A desktop robot arm stands on this plate, which also seats the electrics in its base. 200 a year. Datum: the arm's upright axis at the plate's top face, x forward, mm.

- Table below: M6 threads at (±100, ±90); 250 x 220 free.
- Base shell on top, 200 x 180 with R25 corners: M4 threads at (±89.5, ±79.5), holes for 3 mm dowels at (95, 71.5) and (-95, -71.5).
- A 60 mm square motor, centred at (61.5, 0), hangs to 4 below the top face and must not touch.
- Circuit boards on M3 posts at x -73 and -25, y -35 and 38, with solder tails beneath.
- An upright heat spreader, 11 thick, along x = 4, with M3 threads in its underside at y -56, 0 and 56.
- Resistor at (52, 58) and battery at (52, -58), each on two M3 screws offset (-9, -10) and (9, 10).
- A sudden stop tips the arm with 62 N m. Indoors, dry.

The plate has to be stiff at its edge and hollow in its middle, so I mill it from 6061, 220 x 200 x 12 mm, and anodise it.

A well 8 mm deep leaves a floor of 4 mm, or 3 mm where the underside is relieved. The motor's tail, 4 mm below the top, clears it by 4 mm, and the solder tails have room. Islands left at full height seat the posts, spreader, resistor and battery, and the M3 threads for posts, resistor and battery are 7 mm deep.

The underside is relieved by 1 mm in a cross, which leaves four 55 mm corner pads. The plate then stands on its corners even if the table is slightly crowned. Screws into the shell and spreader go up from below, with heads sunk 6 mm so that none touches the table.

Tipping puts 62 / 0.18 = 344 N on one side, little even for a single M6 screw. Their 6.6 mm holes lie outside the shell's rounded corners, so a key reaches them from above.

CAD program (build123d, mm):

```python
"""Foot plate. Here z = 0 is the underside of the corner pads; the brief's datum, the top face, is at z = 12."""

import math
from build123d import *

def corners_of(width, height, centre=(0, 0)):
    return [(centre[0] + i * width / 2, centre[1] + j * height / 2) for i in (-1, 1) for j in (-1, 1)]


PRESS = 0.02
LEAD = 0.3
THREAD_PITCH = {2: 0.4, 2.5: 0.45, 3: 0.5, 4: 0.7, 5: 0.8, 6: 1, 8: 1.25, 12: 1}
CORE = {2: 1.6, 2.5: 2.05, 3: 2.5, 4: 3.3, 5: 4.2, 8: 6.8}
CLEAR = {2: 2.4, 2.5: 2.9, 3: 3.4, 4: 4.5, 5: 5.5, 6: 6.6}
FOOT, FOOT_R = (220, 200, 12), 5
TABLE_HOLES = corners_of(200, 180)
FIXTURE_HOLES = corners_of(210, 120) + corners_of(120, 190)
RELIEF, RELIEF_DEPTH = (110, 90), 1
WELL, WELL_FLOOR = (176, 156), 4
BASE_SCREWS, BASE_SCREW_SEAT, BASE_DOWELS = corners_of(179, 159), 6, [(95, 71.5), (-95, -71.5)]
STACK_POSTS = [(x, y) for x in (-73, -25) for y in (-35, 38)]
SPREADER = (148, 83, 11)
SPREADER_X = 4
SPREADER_SCREWS = (-56, 0, 56)
RESISTOR_AT, BATTERY_AT, ACCESSORY_SCREWS = (52, 58), (52, -58), [(-9, -10), (9, 10)]
MOTOR = 60
BELT_PITCH = 3
TEETH = 40
SHORT_BELT = 243
SHORT_SPAN = (SHORT_BELT - TEETH * BELT_PITCH) / 2


def outline(corners):
    """A flat face through corners (x, y) or (x, y, radius)."""
    points = [Vector(c[0], c[1]) for c in corners]
    runs = []
    for k, (corner, here) in enumerate(zip(corners, points)):
        back, on = (points[k - 1] - here).normalized(), (points[(k + 1) % len(points)] - here).normalized()
        radius, half = (corner[2] if len(corner) > 2 else 0), math.radians(back.get_angle(on)) / 2
        reach = radius / math.tan(half)
        runs.append([here + back * reach, here + (back + on).normalized() * (radius / math.sin(half) - radius), here + on * reach] if radius else [here])
    return closed(runs)


def closed(runs):
    edges = []
    for run, following in zip(runs, [*runs[1:], runs[0]]):
        if len(run) == 3:
            edges.append(Edge.make_three_point_arc(*run))
        if (following[0] - run[-1]).length > 1e-6:
            edges.append(Edge.make_line(run[-1], following[0]))
    face = Face(Wire(edges))
    return face if face.normal_at().Z > 0 else -face


def level(z):
    return Plane.XY.offset(z)


def slab(face, low, high, mode=Mode.ADD, plane=Plane.XY):
    """Extrudes a flat face between two levels over a plane."""
    extrude(plane.offset(low) * face, high - low, dir=plane.z_dir, mode=mode)


def oblong(width, height, radius=0, centre=(0, 0)):
    a, b, c, d = corners_of(width, height, centre)
    return outline([(*p, radius) for p in (a, c, d, b)])


def turned(profile, mode=Mode.ADD):
    """Revolves a profile of (radius, z) corners about z, at each location."""
    add(Solid.revolve(Plane.XZ * outline(profile), 360, Axis.Z), mode=mode)


def on(plane, points):
    return Locations(*[Location(plane) * Pos(*p) for p in points])


def under(z):
    """Places for holes that go up from an underside at z; x and y stay as seen from above."""
    return lambda points: Locations(*[Pos(*p, z) * Rot(180, 0, 0) for p in points])


def drilled(diameter, depth, sink=0, seat=None):
    """A hole down from each location, countersunk to a diameter or counterbored (diameter, depth)."""
    r = diameter / 2
    mouth = [(seat[0] / 2, 0), (seat[0] / 2, -seat[1]), (r, -seat[1])] if seat else [(sink / 2, 0), (r, r - sink / 2)] if sink else [(r, 0)]
    turned([(0, 0), *mouth, (r, -depth), (0, -depth)], Mode.SUBTRACT)


def reamed(diameter, depth, through=True):
    """A fitting bore with a lead-in at each mouth; a blind one has room under the reamer."""
    r = diameter / 2
    end = [(r, LEAD - depth), (r + LEAD, -depth), (0, -depth)] if through else [(r, -depth), (r - 0.1, -depth), (r - 0.1, -depth - 1), (0, -depth - 1)]
    turned([(0, 0), (r + LEAD, 0), (r, -LEAD), *end], Mode.SUBTRACT)


def tapped(size, depth):
    """A blind thread; its core hole is three pitches deeper."""
    floor = -depth - 3 * THREAD_PITCH[size]
    turned([(0, 0), (size / 2, 0), (size / 2, -depth), (CORE[size] / 2, -depth), (CORE[size] / 2, floor), (0, floor)], Mode.SUBTRACT)


length, width, height = FOOT
with BuildPart() as part:
    slab(oblong(length, width, FOOT_R), 0, height)
    with BuildSketch() as relief:
        Rectangle(RELIEF[0], width + 40)
        Rectangle(length + 40, RELIEF[1])
    extrude(relief.sketch, RELIEF_DEPTH, mode=Mode.SUBTRACT)
    # The well takes the J1 motor's tail and leaves seats for the electrics
    with BuildSketch(level(WELL_FLOOR)) as well:
        RectangleRounded(*WELL, 30)
        add(oblong(40, 72, 8, (SHORT_SPAN + MOTOR / 2 - 18, 0)))
        add(oblong(SPREADER[2], width, 0, (SPREADER_X, 0)), mode=Mode.SUBTRACT)
        for x, y in (RESISTOR_AT, BATTERY_AT):
            add(oblong(30, 60, 4, (x, y + math.copysign(15, y))), mode=Mode.SUBTRACT)
        fillet([v for v in well.vertices() if v.X > SPREADER_X - 6 and abs(v.Y) > 70 and any(abs(v.X - x) < 0.01 for x in (SPREADER_X - 5.5, SPREADER_X + 5.5, RESISTOR_AT[0] - 15, RESISTOR_AT[0] + 15))], 5.5)
        with Locations(*STACK_POSTS):
            Circle(3.5, mode=Mode.SUBTRACT)
    extrude(well.sketch, height, mode=Mode.SUBTRACT)
    with on(level(height), TABLE_HOLES):
        drilled(CLEAR[6], height)
    with on(level(height), FIXTURE_HOLES):
        drilled(3.2, height)
    with on(level(height), STACK_POSTS + [(x + dx, y + dy) for x, y in (RESISTOR_AT, BATTERY_AT) for dx, dy in ACCESSORY_SCREWS]):
        tapped(3, 7)
    with under(0)(BASE_SCREWS):
        drilled(CLEAR[4], height, seat=(8, BASE_SCREW_SEAT))
    with under(0)([(SPREADER_X, y) for y in SPREADER_SCREWS]):
        drilled(CLEAR[3], height, seat=(6.2, BASE_SCREW_SEAT))
    with on(level(height), BASE_DOWELS):
        reamed(3 - PRESS, 5, through=False)

result = part.part
```
